Behind a label reel, a swinging shaft has to pull on two things at once: a return spring and the slack end of a brake band. Design the lever. Datum: the shaft's axis, with x toward the spring's pin.

- The shaft is 10 mm. Its last 8 mm have a flat, 1 mm deep, that faces 225° from x, counted anticlockwise from the front. The lever must come off for service.
- Spring pin: 6 mm grooved pin at x 32, y 0. The spring pulls with 28 to 42 N, 8 mm in front of the lever.
- Band pin: 6 mm grooved pin at x 0, y 22. The band pulls with 45 N at most, 18 mm behind the lever.

It swings 40° in all, under a cover, dry. 200 a year.

One shaft and two pins at right angles round it make a rounded triangle. It is milled from 6061 flat bar, 8 mm thick to match the shaft's flat, and the holes are reamed.

The outline is a line drawn round three circles: 11 mm radius at the shaft and 7 mm at each pin. That leaves 4 mm of metal round the pressed pins and 6 mm round the shaft, enough for an M4 set screw in the edge. The screw points in at 225°, onto the flat and away from both pins, where a key can reach it.

The band's overhang is the hard case. It levers its pin with 45 N × 22 mm about the plate's middle. Over 8 mm of a 6 mm hole that makes a peak pressure of about 16 MPa, which the aluminium carries easily.

The model, in CadQuery:

```python
"""Dancer lever."""

import math
import cadquery as cq


def polar(radius, angle, centre=(0, 0)):
    return centre[0] + radius * math.cos(math.radians(angle)), centre[1] + radius * math.sin(math.radians(angle))


PIVOT_D = 10
LEVER_T = 8
SPRING_ARM = 32
BAND_ARM = 22
LEVER_PIN = 6
LEVER_SCREWS = (225, 250)  # set screws' angles from x; the first is this lever's


def tangent(a, ra, b, rb):
    """The direction, in degrees, from each centre to the line that touches two circles."""
    return math.degrees(math.atan2(b[1] - a[1], b[0] - a[0]) - math.asin((rb - ra) / math.dist(a, b))) - 90


def hull(wheels, plane="XY"):
    """The outline drawn anticlockwise round the wheels (centre, radius)."""
    pairs = list(zip(wheels, wheels[1:] + wheels[:1]))
    angles = [tangent(*a, *b) for a, b in pairs]
    outline = cq.Workplane(plane).moveTo(*polar(wheels[0][1], angles[0], wheels[0][0]))
    for (_, (b, rb)), angle, after in zip(pairs, angles, angles[1:] + angles[:1]):
        turn = (after - angle) % 360
        outline = outline.lineTo(*polar(rb, angle, b)).threePointArc(
            polar(rb, angle + turn / 2, b), polar(rb, after, b)
        )
    return outline.close()


def lever_blank(second, screw):
    """A hub with the spring's arm along x, and a second arm."""
    blank = (
        hull([((0, 0), 11), ((SPRING_ARM, 0), 7), (second, 7)])
        .extrude(LEVER_T)
        .faces(">Z")
        .workplane(origin=(0, 0, 0))
        .hole(PIVOT_D)
        .pushPoints([(SPRING_ARM, 0)])
        .hole(LEVER_PIN)
    )
    inward = cq.Plane(
        origin=(*polar(11, screw), LEVER_T / 2),
        xDir=(0, 0, 1),
        normal=(*polar(-1, screw), 0),
    )
    return blank.cut(cq.Workplane(inward).circle(4 / 2).extrude(11))  # set screw on the shaft's flat


lever = (
    lever_blank((0, BAND_ARM), LEVER_SCREWS[0])
    .faces(">Z")
    .workplane(origin=(0, 0, 0))
    .pushPoints([(0, BAND_ARM)])
    .hole(LEVER_PIN)
)

result = lever
```
